A shelf for the battery of an indoor robot, one a year. Zero is the middle of the frame; x is to the right, y to the rear. The shelf lies on two 25.4 mm T-slot rails centred at x = -170 and +170, and may also rest on the rear rail, from y = 279.4 to 304.8 mm. Gearboxes stand in the way up to y = 87.5, and chains beyond 200 mm on either side.

The battery weighs 5.9 kg and covers 181 x 167 mm, centred at (-55, 191). A 34 mm wide strap goes round it and the shelf, front to back. Two side stops are held from below by no. 10 screws at x = -152.35 and 42.35, y = 190 and 230. Two 310 mm lamps hang underneath at y = 101 and 246. The rear one's wires come down near (68, 222), the front one's pass ahead of the shelf. A radio sits at (105, 173). The shelf must not conduct.

Battery terminals and loose wires sit over this sheet, so it is polycarbonate, which insulates and is hard to crack if a battery is set down roughly. It is 368 mm wide and runs from y = 89 to 304.8 mm, so three rails carry it.

Treated as a strip between the inner rails with all 58 N at the middle, a 6.35 mm sheet sees 58 x 340 / 4 = 4.9 N m, or about 3.5 MPa. It would sag some 4.5 mm. The battery spreads its weight, and the rear rail helps, so the real sag is less.

Four 6.8 mm holes over the inner rails' slots hold the sheet down. Two 40 x 4 mm slots lie close against the battery's front and rear, so the strap also holds it lengthwise. Four 5.1 mm holes take the stops' screws, and a 16 mm hole takes a grommet for the rear lamp's wires. It is flat, so it is routed in one set-up.

The model, in build123d:

```python
"""Battery floor."""

import math
from build123d import *

INCH = 25.4
SIDES = (-1, 1)  # left, right
ENDS = (-1, 1)  # front, rear
QUARTER_CLEAR = 6.8
NO10_CLEAR = 5.1
FRAME = 24 * INCH
INNER_X = 170
SHEET_T, SHEET_CORNER, ROUTER_R = INCH / 4, 2, 3.5
NOTCH_X, NOTCH_Y = (-119, -54), 114  # only for a sheet with a notch; this one has none
WIRE_HOLE_D = 16
FLOOR_W = 368
FLOOR_Y = (89, FRAME / 2)
FLOOR_SCREWS = [(s * INNER_X, y) for s in SIDES for y in (110, 262)]
FLOOR_WIRE_HOLE = (68, 222)
BATTERY = (181, 167, 76)
BATTERY_AT = (-55, 191)
STRAP_T = 1.5
STRAP_SLOT = (40, 4)
STRAP_SLOTS = [(BATTERY_AT[0], BATTERY_AT[1] + e * (BATTERY[1] + STRAP_T) / 2) for e in ENDS]
CLEAT = INCH / 2
CLEAT_PLAY = 0.5
CLEAT_Y = 210
CLEAT_HOLES = [(0, e * 20) for e in ENDS]
CLEATS_AT = [(BATTERY_AT[0] + s * ((BATTERY[0] + CLEAT) / 2 + CLEAT_PLAY), CLEAT_Y) for s in SIDES]


def sheet_outline(edge, notch=False):
    """A sheet that is even about the middle, from the corners of its right edge."""
    front = edge[0][1]
    corners = [*edge, *[(-x, y) for x, y in edge[::-1]]]
    if notch:
        corners += [(NOTCH_X[0], front), (NOTCH_X[0], NOTCH_Y), (NOTCH_X[1], NOTCH_Y), (NOTCH_X[1], front)]
    with BuildSketch() as sketch:
        Polygon(*corners, align=None)
        inside = [v for v in sketch.vertices() if notch and abs(v.Y - NOTCH_Y) < 0.01]
        fillet([v for v in sketch.vertices() if v not in inside], SHEET_CORNER)
        if notch:
            fillet([v for v in sketch.vertices() if abs(v.Y - NOTCH_Y) < 0.01], ROUTER_R)
    return sketch.sketch


def shifted(at, points, turn=0):
    """Points of a unit, as they lie when it stands at that place."""
    c, s = math.cos(math.radians(turn)), math.sin(math.radians(turn))
    return [(at[0] + x * c - y * s, at[1] + x * s + y * c) for x, y in points]


FLOOR_EDGE = [(FLOOR_W / 2, y) for y in FLOOR_Y]
CLEAT_SCREWS = [p for at in CLEATS_AT for p in shifted(at, CLEAT_HOLES)]
FLOOR_HOLES = {NO10_CLEAR: CLEAT_SCREWS, QUARTER_CLEAR: FLOOR_SCREWS, WIRE_HOLE_D: [FLOOR_WIRE_HOLE]}
FLOOR_SLOTS = [(at, *STRAP_SLOT) for at in STRAP_SLOTS]
outline = sheet_outline(FLOOR_EDGE)
holes = FLOOR_HOLES
slots = FLOOR_SLOTS

with BuildPart() as part:
    with BuildSketch():
        add(outline)
        for d, places in holes.items():
            with Locations(*places):
                Circle(d / 2, mode=Mode.SUBTRACT)
        for at, length, width in slots:
            with Locations(at):
                SlotOverall(length, width, mode=Mode.SUBTRACT)
    extrude(amount=SHEET_T)

result = part.part
```
